Background: a furnace has several places where an M6 screw must hold in 2 mm sheet steel that can be reached from one side only. One threaded piece should serve them all.

- Four carry an 18 kg control box on the casing wall. The box's back must stand 13 off the wall, including a 1 mm heat shield. The screws are M6 x 12 and pass through the shield and 2 mm of sheet.
- Four carry a switchgear plate 2 thick, and two a terminal rail 1 thick, with the same screws.
- Eight take the ends of long M6 bolts that hold brickwork, finger tight. These sit in 20 mm holes in the insulation, and each bolt ends 2 short of the sheet.
- Temperature up to about 80 °C.
- 1,080 a year.

The control box sets the height: 13 off the wall less the 1 mm shield leaves 12. An M6 x 12 screw then has 9 of thread there, one and a half diameters, and still ends 3 short of the casing. On the switchgear plate it has 10, on the terminal rail 11, and the long brickwork bolts have 10. No screw bottoms, so one height suits all four uses.

The diameter is 16. That leaves 5 of wall round the thread and a rim to weld all round, and it enters the 20 hole in the insulation with 2 to spare on each side.

It is turned from S235 bar, which welds readily to the sheet, and tapped right through, so no blind thread has to be cleared of chips. The outer rim has a 0.5 chamfer. At 1,080 a year, a single pattern makes a worthwhile lathe batch.

CAD program (build123d, mm):

```python
"""Mounting boss."""

from build123d import *

LOW = (Align.CENTER, Align.CENTER, Align.MIN)
BREAK = 0.5  # chamfer on turned ends
BODY_W = 1000
FRAME_T = 3
SHEET = 2
IN_X = BODY_W / 2 - FRAME_T - SHEET
CAB_X1 = -510
SHIELD_T = 1
BOSS_D, BOSS_H = 16, -CAB_X1 - SHIELD_T - IN_X - SHEET
d = BOSS_D
thread = 6
length = BOSS_H
depth = None

with BuildPart() as round_part:
    Cylinder(d / 2, length, align=LOW)
    chamfer(round_part.edges().sort_by(Axis.Z)[-1], BREAK)
    with Locations((0, 0, length)):
        Hole(thread / 2, depth)

result = round_part.part
```
